Inside each vacuum interrupter of a 40.5 kV breaker, a fixed contact meets a moving one that is its mirror image. Please design the fixed one. It carries 630 A, and must break 31.5 kA without the arc standing still and burning a pit.

The stem's shoulder is the datum. It is 32 across, with a spigot of 15.95 that stands 4 proud, and the joint is made in a vacuum furnace. The two contacts touch in a plane 12 in front of the shoulder. They are pressed together with about 3 kN, close at 0.8 m/s and part by 17.6.

A metal shield with an 87.6 bore surrounds them; stay at least 10 away from it. The impulse voltage is 185 kV. Life is 10,000 operations, and the pair may wear by 3 in all. Three breaker poles and 500 breakers make 1,500 a year.

The arc has to be kept moving, and the contact's own current can do that. Four straight slots, 4 wide, run 19 off centre and out through the rim. They divide the outer ring into petals. Current to an arc on a petal must flow partly round the axis, and its field drives the arc along the rim. The opposite contact, being a mirror image, has its petals over these.

Copper-chromium joins copper's conductivity to chromium's resistance to welding and erosion. The ring is pressed and sintered, then the slots are milled.

It is 66 across, which leaves 10.8 to the shield, and 12 thick. The rim's edges are rounded to 3 to ease the field. A 16 mm bore takes the stem's spigot. In front the bore opens into a dish 40 across, with a flat floor 2 deep, which starts the arc away from the centre. A dish of 24 would be too small: between 24 and 32 across the contacts would touch straight in front of the stem, where the current runs straight through, and an arc that starts there can stand still and burn a pit. Wear of 1.5 on each contact still leaves 0.5 of the dish. The moving contact's designer is asked for the same dish, so that the pair stay mirror images. The slots stay 17 from the axis, just clear of the stem's brazed shoulder.

The model, in CadQuery:

```python
"""Contact. Copper-chromium ring; four slanted slots drive the arc round its rim"""

import cadquery as cq

CONTACT_D = 66
CONTACT_T = 12
STEM_SPIGOT = (16, 4)
DISH = (40, 2)  # diameter and depth; wider than the stem, so that the contacts never touch in front of it
CONTACT_SLOTS, CONTACT_SLOT, CONTACT_SLOT_AT = 4, (40, 4), (20, 19)


def contact_slots():
    slot = cq.Workplane("XY").center(*CONTACT_SLOT_AT).slot2D(*CONTACT_SLOT).extrude(CONTACT_T)
    return [slot.rotate((0, 0, 0), (0, 0, 1), i * 360 / CONTACT_SLOTS) for i in range(CONTACT_SLOTS)]


def contact_ring():
    spigot, (dish, deep) = STEM_SPIGOT[0], DISH
    return (
        cq.Workplane("XZ")
        .polyline([
            (spigot / 2, 0),
            (CONTACT_D / 2, 0),
            (CONTACT_D / 2, CONTACT_T),
            (dish / 2, CONTACT_T),
            (dish / 2, CONTACT_T - deep),
            (spigot / 2, CONTACT_T - deep),
        ])
        .close()
        .revolve(360, (0, 0), (0, 1))
        .edges("%CIRCLE")
        .edges(cq.selectors.RadiusNthSelector(-1))
        .fillet(3)
    )


contact = contact_ring()
for slot in contact_slots():
    contact = contact.cut(slot)

result = contact
```
